- Sloping control panel on top of a pushed machine's cabinet. The user stands behind it, reads it and pushes the machine by it.
- Datum: the cabinet top's rear edge, 838 mm above the floor. The top is flat for 233 mm to each side of the middle. A rubber bellows starts 182 mm forward.
- A touch screen needs a 138 x 192 mm opening and four M4 screws on 120 x 208 mm; its frame is 148 x 222 mm.
- Three 22 mm units: a stop button and two push buttons.
- Two upright 14 mm handles, with feet 192 mm apart and M6 threads. They are screwed on from inside, and their grips should lie 0.85 to 1.1 m above the floor.
- 200 N on a handle.
- A front-and-sides piece closes the space below and follows this one's section. The two are welded to each other and to the cabinet top.
- Under each handle's feet lies a steel backing strip, 210 x 37 x 4 mm, welded to this sheet and to the side wall.
- Splashed and wiped. 200 a year.

The handles set the slope. Their feet are 192 mm apart, so the sloping face must be over 206 mm long within a short depth. With 38 mm of flat top, 139 mm of depth remains. At 45 degrees that gives only 197 mm; at 52 degrees it gives 226.

The hood is one piece of 1.5 mm DC01, laser-cut and bent twice: a 35 mm rear wall, the slope and the flat top, 213 mm high. It is 177 mm deep, 5 mm clear of the bellows, and 430 mm wide, so it stands on the flat of the cabinet.

The screen sits in the middle. The buttons are in a column 155 mm to the user's left, and the handles 195 mm out. That leaves 18 mm for fingers between stop button and grip. The handles are close to the side edges, where the piece below supports the sheet. They still need their backing strips: a foot that takes the whole 200 N, 18.5 mm from the side wall, bends the sheet with 3.7 N m. Over some 50 mm of its length that is about 200 MPa in 1.5 mm sheet, and DC01 may yield at 140; in the 4 mm strip it is under 30 MPa.

The part in build123d (millimetres):

```python
"""Console hood. x runs to the rear from its front edge, which is 177 mm forward of the cabinet top's rear edge; z = 0 is the cabinet top, and -y is the user's left."""

from math import cos, radians, sin, tan
from build123d import *

DOWN = (0, 0, -1)
SIDES = (-1, 1)
CLEAR = {3: 3.4, 4: 4.5, 5: 5.5, 6: 6.6, 8: 9, 10: 11, 12: 12.5}
BASE_X1 = 664
SHEET = 1.5
SHEET_R = 1.5
CABINET_TOP = 838
BUTTON_HOLE = 22.3
CONSOLE_X0, CONSOLE_X1, CONSOLE_Y, CONSOLE_TOP, CONSOLE_SLOPE = 487, 525, 215, 1051, 52
CONSOLE_KNEE = CONSOLE_TOP - (BASE_X1 - CONSOLE_X1) * tan(radians(CONSOLE_SLOPE))
SCREEN_S, SCREEN_OPENING, SCREEN_SCREWS = 125, (138, 192), [(i * 60, j * 104) for i in SIDES for j in SIDES]
BUTTON_Y, STOP_S, BUTTONS_S = -155, 56, (105, 155)
HANDLE_Y = 195
HANDLE_S = 20
HANDLE_L = 192


def outline(*corners, r=2):
    """A closed outline with round corners; a third number is that corner's own radius."""
    face = Face(Wire.make_polygon([corner[:2] for corner in corners]))
    for u, v, *own in corners:
        if radius := own[0] if own else r:
            face = face.fillet_2d(radius, [face.vertices().sort_by_distance((u, v, 0))[0]])
    add(face)


def folded(plane, corners, t, r):
    """The section of a bent sheet: the corners are those of one face, and the metal lies to its left."""
    with BuildSketch(plane) as section:
        left = [(b - a).normalized().cross(Vector(DOWN)) for a, b in zip(map(Vector, corners), map(Vector, corners[1:]))]
        mitres = [left[0], *[(p + q) / (1 + p.dot(q)) for p, q in zip(left, left[1:])], left[-1]]
        other = [tuple(Vector(c) + m * t)[:2] for c, m in zip(corners, mitres)]
        turns = [p.cross(q).Z > 0 for p, q in zip(left, left[1:])]
        face = [0, *[r + t if turn else r for turn in turns], 0]
        back = [0, *[r if turn else r + t for turn in turns], 0]
        outline(*[(*c, k) for c, k in zip(corners, face)], *reversed([(*c, k) for c, k in zip(other, back)]))
    return section.sketch


SLOPE = Plane((CONSOLE_X1 - CONSOLE_X0, 0, CONSOLE_TOP - CABINET_TOP), x_dir=(cos(radians(CONSOLE_SLOPE)), 0, -sin(radians(CONSOLE_SLOPE))), z_dir=(sin(radians(CONSOLE_SLOPE)), 0, cos(radians(CONSOLE_SLOPE))))

deep, high, knee = BASE_X1 - CONSOLE_X0, CONSOLE_TOP - CABINET_TOP, CONSOLE_KNEE - CABINET_TOP
with BuildPart() as hood:
    extrude(folded(Plane.XZ, [(deep, 0), (deep, knee), (CONSOLE_X1 - CONSOLE_X0, high), (0, high)], SHEET, SHEET_R), CONSOLE_Y, both=True)
    with BuildSketch(SLOPE):
        with Locations((SCREEN_S, 0)):
            RectangleRounded(*SCREEN_OPENING, 2)
            with Locations(*SCREEN_SCREWS):
                Circle(CLEAR[4] / 2)
        with Locations(*[(s, BUTTON_Y) for s in (STOP_S, *BUTTONS_S)]):
            Circle(BUTTON_HOLE / 2)
        with Locations(*[(HANDLE_S + s, side * HANDLE_Y) for s in (0, HANDLE_L) for side in SIDES]):
            Circle(CLEAR[6] / 2)
    extrude(amount=-SHEET, mode=Mode.SUBTRACT)

result = hood.part
```
